The centre seed row of our sowing drone passes straight down through the frame, which is two aluminium plates 76 mm apart, face to face. Both plates have the same opening for it: x from −45 to 125 mm and y from −48 to 82 mm from the machine's centre, with 8 mm corner radii. I need something that closes the space between the plates all round that opening, so rain and spilled seed can't reach the wiring.

The full opening must stay free, because the meter is lowered through it. Spacers of 8 mm diameter stand at x = −60 and 118, each at y = −64 and 97. It goes on to the lower plate before the upper one closes the frame. It carries no load. Twenty a year.

This is a shield and not a structure, so it can be a thin printed frame in PETG, which stands water and needs no tool at twenty a year.

The inside follows the opening exactly, 170 × 130 mm with 8 mm corners, so no ledge catches the meter or holds seed. The wall is 1.6 mm thick and 75.5 mm high, 0.5 mm less than the distance between the plates.

A flange at the foot, also 1.6 mm thick, reaches 6 mm out from the opening. It gives the glue a face on the lower plate and the print a broad base to stand on. It still passes the nearest spacer by 5 mm. At the top there is no flange: the upper plate is lowered on to a bead of silicone and needs no other fixing there. A wall of the full 76 mm would meet the plate dry and with no play. Rain that runs over the edge of the upper plate could creep through that joint to the wiring, and 0.2 mm of glue under the foot with 0.3 mm of print error would hold the plate up by 0.5 mm. So the wall stops 0.5 mm short, which leaves a gap of 0 to 0.6 mm over the glued wall. A 2 mm bead of neutral-cure silicone, laid all round the top edge just before the upper plate goes on, fills it. What squeezes out into the opening is wiped off flush, so that it catches neither meter nor seed.

CAD program (FreeCAD, mm):

```python
"""Well wall. Keeps rain and seed out of the frame round the centre row"""

import FreeCAD as App
import Part
from FreeCAD import Vector

FRAME_GAP = 76
TOP_GAP = 0.5  # room for glue under the foot and print error; silicone seals what is left
WELL = (-45, 125, -48, 82)  # the centre row passes through the frame here
WALL = 1.6


def block(x0, x1, y0, y1, z0, z1, radius):
    """A box with its upright edges rounded."""
    box = Part.makeBox(x1 - x0, y1 - y0, z1 - z0, Vector(x0, y0, z0))
    upright = [e for e in box.Edges if abs(e.tangentAt(e.FirstParameter).z) > 0.9]
    return box.makeFillet(radius, upright)


x0, x1, y0, y1 = WELL
wall = block(x0 - WALL, x1 + WALL, y0 - WALL, y1 + WALL, 0, FRAME_GAP - TOP_GAP, 8 + WALL)
foot = block(x0 - 6, x1 + 6, y0 - 6, y1 + 6, 0, WALL, 14)
well = block(*WELL, 0, FRAME_GAP, 8)

result = wall.fuse(foot).removeSplitter().cut(well).removeSplitter()
Part.show(result)
```
